Design the plate that carries everything on a 10 kg outdoor robot. Datum: middle of its top face, x across, y rearwards, mm. All screws are M3.

- Axle posts below: x ±50, y −175, −25, 125, 175.
- Damper brackets: hooked round edges at x ±60 (2.3 gap), screws at x ±50, 15 either side of y −150, 0 and 150.
- Computer tray: x ±40, y 95, 135, 175. Power case: x 40, y −75, −35, 65. Motor board below: x ±30, y 135, 175.
- Upper-deck posts: x ±50, y −85 and x ±25, y 70.
- Lead grommet, 20 mm: x 10, y 25.
- Arm mount: against a vertical face at y −190, screws at x ±20 and 3.8 mm pegs at x ±50, all 15 below datum. It pulls with 100 N over bumps.

Nuts below can't be held once the axles are in. Sensors get added on a 10 mm pitch. We need one a year.

The deck is mostly a hole pattern with one vertical face, so I laser-cut it from 2 mm 5052 and bend it. That thickness fits the damper hooks with 0.3 mm to spare.

It is 120 mm wide and 380 long. The front end is bent down to 21 mm below the top face and gives the arm its face; the rear end gets the same lip, and both stiffen the plate crosswise. The arm's 100 N acts 13 mm below the sheet's underside. If 60 mm of the bend carries it, that is 1,300 N mm on 40 mm³, or 33 MPa, which is little for this alloy.

The rest is mostly a grid of 4 mm holes at 10 mm pitch, which takes added sensors and the arm's pegs. Where a nut would be out of reach, the hole is 4.2 mm for a pressed-in nut or standoff. The outline and the outer rims of the lip holes are chamfered 0.3 mm, so they don't cut hands or leads.

The part in build123d (millimetres):

```python
"""Main deck. Origin: the middle of the top face."""

import math
from build123d import *

SHEET, BEND_R = 2, 2
GRID = 10
FRAME_HOLE = 4
CLINCH_HOLE = 4.2
M3_CLEAR = 3.4
WHEELBASE = 150
AXLES = (-WHEELBASE, 0, WHEELBASE)
CLEVIS_SCREW_Y = 15
DECK_W = 120
DECK_L = 380
LIP = 21
LIP_HOLE = 15
EDGE_X = 50  # outer row of the grid
EDGE_BREAK = 0.3  # chamfer on both edges of the main deck's outline, and on the outer rims of the holes in its lips
POST_Y = 25
GROMMET_HOLE, GROMMET_AT = 20, (10, 25)
STACK_POST = (25, 70)
TRAY_SCREW_Y = (95, 135, 175)
CASE_SCREW = (40, 15)
POWER_FEET = [(EDGE_X - GRID, y) for y in (-75, -35, 65)]
MOTOR_BOARD_Y = 155
MOTOR_BOARD_SCREW = (30, 20)
BRACKET_BOLT_X = 20
UP = (Align.CENTER, Align.CENTER, Align.MIN)
CUT = Mode.SUBTRACT
BOTH = (-1, 1)


def grid(columns, rows, y=0):
    return [((i - (columns - 1) / 2) * GRID, y + (j - (rows - 1) / 2) * GRID) for j in range(rows) for i in range(columns)]


def corners(x, y):
    return [(i * x, j * y) for j in BOTH for i in BOTH]


def pairs(x, ys):
    return [(i * x, y) for y in ys for i in BOTH]


def bores(d, spots, low, high, mode=CUT):
    """Upright holes, or bosses, from one height to another."""
    with Locations(*[(x, y, low) for x, y in spots]):
        Cylinder(d / 2, high - low, align=UP, mode=mode)


def folded(path, plane):
    """The section of a sheet whose middle follows path round square bends."""
    ways = [(Vector(b) - Vector(a)).normalized() for a, b in zip(path, path[1:])]
    lefts = [Vector(-w.Y, w.X) * (SHEET / 2) for w in ways]
    shifts = [lefts[0], *(a + b for a, b in zip(lefts, lefts[1:])), lefts[-1]]
    with BuildSketch(plane) as section:
        Polygon(*[Vector(p) - s for p, s in zip(path, shifts)], *[Vector(p) + s for p, s in zip(path, shifts)][::-1], align=None)
        for p, s, a, b in zip(path[1:], shifts[1:], ways, ways[1:]):
            inward = s * a.cross(b).Z
            fillet(section.vertices().sort_by_distance(Vector(p) + inward)[0], BEND_R)
            fillet(section.vertices().sort_by_distance(Vector(p) - inward)[0], BEND_R + SHEET)
    return section.sketch


def sized(spots, d):
    return [(x, y, d) for x, y in spots]


FRAME_POSTS = pairs(EDGE_X, [y - POST_Y for y in AXLES] + [WHEELBASE + POST_Y])
DECK_CLINCH = pairs(EDGE_X, [y + s * CLEVIS_SCREW_Y for y in AXLES for s in BOTH]) + pairs(CASE_SCREW[0], TRAY_SCREW_Y) + POWER_FEET
DECK_STANDS = [(x, MOTOR_BOARD_Y + y) for x, y in corners(*MOTOR_BOARD_SCREW)]
DECK_GRID = [p for p in grid(11, 36) if math.dist(p, GROMMET_AT) > GROMMET_HOLE / 2 + 5 and p not in FRAME_POSTS + DECK_CLINCH + DECK_STANDS]
DECK_HOLES = (sized(DECK_GRID, FRAME_HOLE) + sized(FRAME_POSTS + pairs(STACK_POST[0], STACK_POST[1:]), M3_CLEAR)
              + sized(DECK_CLINCH + DECK_STANDS, CLINCH_HOLE) + sized([GROMMET_AT], GROMMET_HOLE))
LIP_HOLES = [(x, CLINCH_HOLE if abs(x) == BRACKET_BOLT_X else FRAME_HOLE) for x, _ in grid(11, 1)]

y, z = (DECK_L - SHEET) / 2, -SHEET / 2
with BuildPart() as deck:
    extrude(folded([(-y, -LIP), (-y, z), (y, z), (y, -LIP)], Plane.YZ), DECK_W / 2, both=True)
    sides = deck.edges().group_by(Axis.X)
    chamfer(sides[0] + sides[-1] + deck.edges().filter_by(Axis.X).group_by(Axis.Z)[0], EDGE_BREAK)
    for d in (FRAME_HOLE, M3_CLEAR, CLINCH_HOLE, GROMMET_HOLE):
        bores(d, [h[:2] for h in DECK_HOLES if h[2] == d], -SHEET, 0)
    with BuildSketch(Plane.XZ):
        for x, d in LIP_HOLES:
            with Locations((x, -LIP_HOLE)):
                Circle(d / 2)
    extrude(amount=DECK_L / 2, both=True, mode=CUT)
    rims = deck.edges().filter_by(GeomType.CIRCLE).group_by(Axis.Y)
    chamfer(rims[0] + rims[-1], EDGE_BREAK)

result = deck.part
```
